This is the body of a robot arm's heavy joints, 15,000 a year, carrying 150 N m in coolant mist (IP54). From the point where the joint axis z meets the side port's axis x, it seats a 110 mm gear unit at z = −24 (twelve M4 on a 102 mm circle), a 111 mm shaft seal from z = −61.5 to −56.5, an 85 mm stator from z = −10.5 up, 17 mm long with 5.5 mm windings beyond each end, a 37 × 7 mm bearing with its top at z = −13.5 and a 2 mm wave washer under it, and an end plate at z = 15 (M3 at 48.5 mm radius, ±45°, ±90° and ±135° from x). The next link turns 0.8 mm beyond z = −62; another enters the port, which ends at x = 75, as a 106.9 mm spigot 12.5 mm deep with twelve radial M4 threads, clocked by a 3 mm dowel in the port's lip on the −z side; a rubber band 9.5 mm wide and 2.1 mm thick covers the screws, and a cap closes the top on a plane tilted 19° through z = 40.5, highest over the port.

Seats for gear, motor and bearing must share one axis, inside a T-shaped shell made 15,000 times a year. That calls for die casting in A380, with the seats machined afterwards from 0.5 mm of stock.

The barrel is 116 mm across, which leaves 3 mm round the gear. Three slides form the inside, from the cap's end, the output's end and the port, so the cast inner walls have 1.2° of draft and the shell is 2.8 mm thick at the rim's highest point. A sleeve in the middle holds the stator; six ribs take the end plate's threads. Four of them tie the sleeve to the shell; the two at ±45° end in the port's opening and are held by sleeve and web alone. The web between motor and gear is 7 mm thick and tapped 8.5 mm deep for the twelve M4, which see 150 / 0.051 / 12 = 245 N each. Eight of these threads run through; the four at ±45° and ±135° end blind in ribs.

Between barrel and port the outer radius grows from 5 mm at the crotch to nearly 29 at the flanks, where the port's bending load passes into the barrel. Paint covers what isn't machined.

The part in CadQuery (millimetres):

```python
"""Large housing."""

import math
import cadquery as cq

SHOULDER_OFFSET = 137.8
SEAM_GAP = 0.8  # between a lip and the housing that turns beside it
BOND = 0.06  # glue gap on the diameter
LEAD_IN = 0.3
STOCK = 0.5  # left on castings for machining
DRAFT = 1.2
BAND_SUNK = 1.3
SINK_ROOM = 1  # beside a band, where the seam screws' countersink runs out
LIP_LEAD, LIP_LEAD_ANGLE = 0.8, 30  # eases the O-ring into the lip
DOWEL, DOWEL_GRIP = (3, 6), 0.02  # clocks each seam, tube end and the force sensor; its hole is reamed so much under
KEY_Z = 4.8
PITCH = {3: 0.5, 4: 0.7}
CLEARANCE = {4: 4.5}
SUNK_HEAD = 2.24  # ISO 10642: head over thread diameter


class LARGE_SEAM:
    r, lip, band, bore = 58, 12.5, 9.5, 107
    screw, screw_z, count = 4, 7.6, 12
    seat = band + SINK_ROOM
    seat_z = lip - seat  # below the band's seat the lip keeps the link's full diameter


class LARGE:
    seam, r = LARGE_SEAM, LARGE_SEAM.r
    out, crotch, blend, rim, slant, wall = 62, 5, 30, 40.5, 19, 2.8

    class gear:
        d, seat, circle, count, screw = 110, -24, 102, 12, 4

    class motor:
        d, stack, winding = 85, 17, 5.5

    class bearing:  # sealed on both sides
        d, w, split, spring = 37, 7, 29, 2

    seal, sleeve = (102, 111, 5), (92, 15)
    post_r, post_angles, plate_angles = 48.5, (45, -45, 135, -135), (90, -90)
    notch = 42


STACK_Z = -10.5  # stator's shoulder
HUB_TOP = -13.5  # top of the front bearing
RIB_W, PORT_RIB_W, PORT_RIB_ANGLES = 6, 2.2, (-40, 0, 40)
PORT_SHOULDER = 1.5  # the ledge that a spigot stops on
SLIDE_PLAY, ROTOR_LEAD = 0.02, 0.8  # of the front bearing and the gear in their seats; the lead-in is wider than the air gap
LEAD_Y, LEAD_NOTCH = -11, 8  # where the motor's leads leave the sleeve
LARGE.port = SHOULDER_OFFSET - LARGE.out - SEAM_GAP
LARGE.web_z = STACK_Z - LARGE.motor.winding - 1
LARGE.plate_r = LARGE.post_r + 4
LARGE.wire_x = LARGE.notch + 4.5
LARGE.lead_z = STACK_Z + LARGE.motor.stack + LARGE.motor.winding / 2 + 0.5


def sin(angle):
    return math.sin(math.radians(angle))


def cos(angle):
    return math.cos(math.radians(angle))


def tan(angle):
    return math.tan(math.radians(angle))


def polar(r, angle):
    return (r * cos(angle), r * sin(angle))


def bolt_circle(d, count):
    """Evenly spaced points, symmetric about the x axis and off it."""
    return [polar(d / 2, (k + 0.5) * 360 / count) for k in range(count)]


def make_turned(profile, plane="XZ"):
    """A piece turned about the plane's y axis. The corners of its profile are (d, z) or (d, z, chamfer)."""
    points = []
    for k, (d, z, *chamfer) in enumerate(profile):
        if chamfer:
            for other in (profile[k - 1], profile[(k + 1) % len(profile)]):
                step = chamfer[0] / math.hypot((other[0] - d) / 2, other[1] - z)
                points.append(((d + (other[0] - d) * step) / 2, z + (other[1] - z) * step))
        else:
            points.append((d / 2, z))
    return cq.Workplane(plane).polyline(points).close().revolve()


def taper(depth):
    """What draft takes off a diameter over a depth."""
    return 2 * depth * tan(DRAFT)


def lip_d(seam):
    return 2 * (seam.r - BAND_SUNK)


def countersunk_hole(d, depth=4.5):
    """For an ISO 10642 head that lies flush at z = 0."""
    head = SUNK_HEAD * d
    return make_turned([(0, -depth), (CLEARANCE[d], -depth), (CLEARANCE[d], (CLEARANCE[d] - head) / 2), (head + 0.4, 0.2), (0, 0.2)])


def lip_profile(seam, z):
    """A finished lip on a shoulder at z, from the band's seat over the top to its inner root."""
    top = z + seam.lip
    return [(lip_d(seam), z + seam.seat_z), (lip_d(seam), top), (seam.bore + 2 * LIP_LEAD * tan(LIP_LEAD_ANGLE), top), (seam.bore, top - LIP_LEAD), (seam.bore, z)]


def lip_holes(seam, shoulder):
    """The dowel's hole and the screws' holes in a lip round the x axis."""
    holes = (
        cq.Workplane("XY", origin=(shoulder + KEY_Z, 0, -lip_d(seam) / 2))
        .circle((DOWEL[0] - DOWEL_GRIP) / 2)
        .extrude(4, both=True)
    )
    screw = countersunk_hole(seam.screw).translate((shoulder + seam.screw_z, 0, lip_d(seam) / 2))
    for k in range(seam.count):
        holes = holes.union(screw.rotate((0, 0, 0), (1, 0, 0), (k + 0.5) * 360 / seam.count))
    return holes


def cast_lip_profile(seam, z):
    """The lip's outside as cast, solid."""
    top, d = z + seam.lip + STOCK, lip_d(seam) + 2 * STOCK
    return [(0, z + seam.seat_z), (d + taper(seam.seat), z + seam.seat_z), (d, top), (0, top)]


def lip_waste(seam, z):
    """All that the mill takes from round a cast lip."""
    top, d = z + seam.lip + 2, 2 * seam.r + 2
    return [(0, z), *lip_profile(seam, z)[::-1], (d, z + seam.seat_z), (d, top), (0, top)]


def housing_skin(m, port):
    """Barrel and side port as one loft through T-shaped sections, whose blend widens from the crotch to the flanks."""
    sections, shoulder = [], port - m.seam.lip
    for k in range(-8, 9):
        angle = 87 * k / 8
        half, low, high = m.r * cos(angle), -m.out - 30, m.r + 30
        blend = m.crotch + (m.blend - m.crotch) * (1 - cos(angle))
        tee = (
            cq.Workplane("XZ", origin=(0, m.r * sin(angle), 0))
            .moveTo(-half, low)
            .lineTo(half, low)
            .lineTo(half, -half - blend)
            .tangentArcPoint((half + blend, -half), relative=False)
            .lineTo(port + 5, -half)
            .lineTo(port + 5, half)
            .lineTo(half + blend, half)
            .tangentArcPoint((half, half + blend), relative=False)
            .lineTo(half, high)
            .lineTo(-half, high)
            .close()
        )
        sections.append(tee.val())
    back, front, bottom = -m.r - 1, shoulder + m.seam.seat_z, -m.out - STOCK
    bounds = (
        cq.Workplane("XZ")
        .polyline([(back, bottom), (front, bottom), (front, m.rim + front * tan(m.slant)), (back, m.rim + back * tan(m.slant))])
        .close()
        .extrude(m.r + 1, both=True)
    )
    skin = cq.Workplane(obj=cq.Solid.makeLoft(sections)).intersect(bounds)
    return skin.union(make_turned(cast_lip_profile(m.seam, shoulder), "ZX"))


def shell_bore(m, z):
    """The barrel's inner diameter above the web."""
    return 2 * (m.r - m.wall) - taper(m.rim + m.r * tan(m.slant) - z)


def motor_room(m):
    """What the slide from the cap's side leaves hollow: round the stator sleeve and its ribs, and inside it."""
    top, high, motor, bearing = m.sleeve[1] + STOCK, m.r + 12, m.motor, m.bearing
    seat_z, hub_d = HUB_TOP - bearing.w - bearing.spring + STOCK, bearing.d + 6
    stator_d, seat_d, winding_d = motor.d - 2 * STOCK, bearing.d - 2 * STOCK, motor.d - 2.4
    room = make_turned([
        (0, high), (shell_bore(m, high), high), (shell_bore(m, m.web_z), m.web_z, 0.8), (m.sleeve[0] + taper(top - m.web_z), m.web_z, 0.8),
        (m.sleeve[0], top), (stator_d, top), (stator_d - taper(top - STACK_Z), STACK_Z + STOCK), (winding_d, STACK_Z + STOCK),
        (winding_d - taper(8), m.web_z, 0.8), (hub_d + taper(8), m.web_z, 0.8), (hub_d, HUB_TOP), (seat_d, HUB_TOP),
        (seat_d - taper(12), seat_z), (bearing.split + 0.8, seat_z), (bearing.split + 0.5, m.gear.seat - STOCK), (0, m.gear.seat - STOCK)])

    # ribs that take the end plate's screws
    height = top - m.web_z + 1
    foot = (RIB_W + taper(top - m.web_z)) / 2
    head = foot - height * tan(DRAFT)
    rib = (
        cq.Workplane("YZ", origin=(motor.d / 2 + 1, 0, 0))
        .polyline([(-foot, top - height), (foot, top - height), (head, top), (-head, top)])
        .close()
        .extrude(m.r - motor.d / 2)
    )
    for angle in m.post_angles + m.plate_angles:
        room = room.cut(rib.rotate((0, 0, 0), (0, 0, 1), angle))

    # notch for the motor's leads
    height = top + 3.5 - m.lead_z
    mouth = (LEAD_NOTCH + 1) / 2
    floor = mouth - height / tan(87)
    notch = (
        cq.Workplane("YZ", origin=(motor.d / 2 - 3, 0, 0))
        .polyline([(-floor, top + 1 - height), (floor, top + 1 - height), (mouth, top + 1), (-mouth, top + 1)])
        .close()
        .extrude(8)
    )
    return room.union(notch.rotate((0, 0, 0), (0, 0, 1), lead_angle(m)))


def lead_angle(m):
    return math.degrees(math.atan2(LEAD_Y, m.wire_x))


def gear_room(m):
    """What the slide from the output's side leaves hollow."""
    d, mouth, floor = m.gear.d - 2 * STOCK, -m.out - 5, m.gear.seat - STOCK
    return make_turned([(0, mouth), (d + taper(5), mouth), (d - taper(floor + m.out), floor, 0.8), (0, floor)])


def port_room(m, port):
    """What the slide in the side port leaves hollow, up to the gear's wall and the motor's room."""
    seam, shoulder = m.seam, port - m.seam.lip
    throat, high = seam.bore - 2 * PORT_SHOULDER, m.r + 12
    room = make_turned([(0, 0), (throat - taper(shoulder), 0), (throat + taper(seam.lip + 5), port + 5), (0, port + 5)], "ZX")
    room = room.cut(make_turned([
        (0, -high), (2 * m.r, -high), (2 * m.r, m.web_z - 1), (shell_bore(m, m.web_z + 1), m.web_z + 1),
        (shell_bore(m, high), high), (0, high)], "YZ"))

    # ribs between the port and the gear's wall
    length, depth = 0.4 * m.r, 0.35 * m.r
    rib = (
        cq.Workplane("YZ", origin=(m.r + 2, 0, -0.85 * m.r))
        .slot2D(length, PORT_RIB_W, 90)
        .workplane(offset=-depth)
        .slot2D(length + taper(depth), PORT_RIB_W + taper(depth), 90)
        .loft()
    )
    for angle in PORT_RIB_ANGLES:
        room = room.cut(rib.rotate((0, 0, 0), (1, 0, 0), angle))
    return room


def tapped_holes(points, z, way, d, depth):
    """Threads at their major diameter, each with the tap drill's run-on below it."""
    return (
        cq.Workplane("XY", origin=(0, 0, z))
        .pushPoints(points)
        .circle(d / 2)
        .extrude(way * depth)
        .pushPoints(points)
        .circle((d - PITCH[d]) / 2)
        .extrude(way * (depth + 2 * PITCH[d]))
    )


m = LARGE
port = LARGE.port

seam, gear, bearing, top, seat = m.seam, m.gear, m.bearing, m.sleeve[1], m.bearing.d + SLIDE_PLAY
shoulder, seal_z, seat_z = port - seam.lip, -m.out + 0.5 + m.seal[2], HUB_TOP - bearing.w - bearing.spring

housing = housing_skin(m, port)
for room in (motor_room(m), port_room(m, port), gear_room(m)):
    housing = housing.cut(room)

# end face, seal seat and gear bore
housing = housing.cut(make_turned([
    (0, -m.out - 2), (2 * m.r + 2, -m.out - 2), (2 * m.r + 2, -m.out), (m.seal[1], -m.out, LEAD_IN), (m.seal[1], seal_z),
    (gear.d + SLIDE_PLAY, seal_z, LEAD_IN), (gear.d + SLIDE_PLAY, gear.seat), (0, gear.seat)]))

# end plate's face, stator seat and front bearing seat
housing = housing.cut(make_turned([
    (0, top + 2), (2 * m.plate_r + 1, top + 2), (2 * m.plate_r + 1, top), (m.motor.d + BOND, top, LEAD_IN), (m.motor.d + BOND, STACK_Z),
    (seat + 2 * ROTOR_LEAD, STACK_Z), (seat + 2 * ROTOR_LEAD, HUB_TOP), (seat, HUB_TOP - ROTOR_LEAD), (seat, seat_z), (0, seat_z)]))

housing = housing.cut(make_turned(lip_waste(seam, shoulder), "ZX"))
housing = housing.cut(lip_holes(seam, shoulder))
housing = housing.cut(tapped_holes(bolt_circle(gear.circle, gear.count), gear.seat, 1, gear.screw, m.web_z - gear.seat + 1.5))
housing = housing.cut(tapped_holes([polar(m.post_r, a) for a in m.post_angles + m.plate_angles], top, -1, 3, 8))

result = housing
```
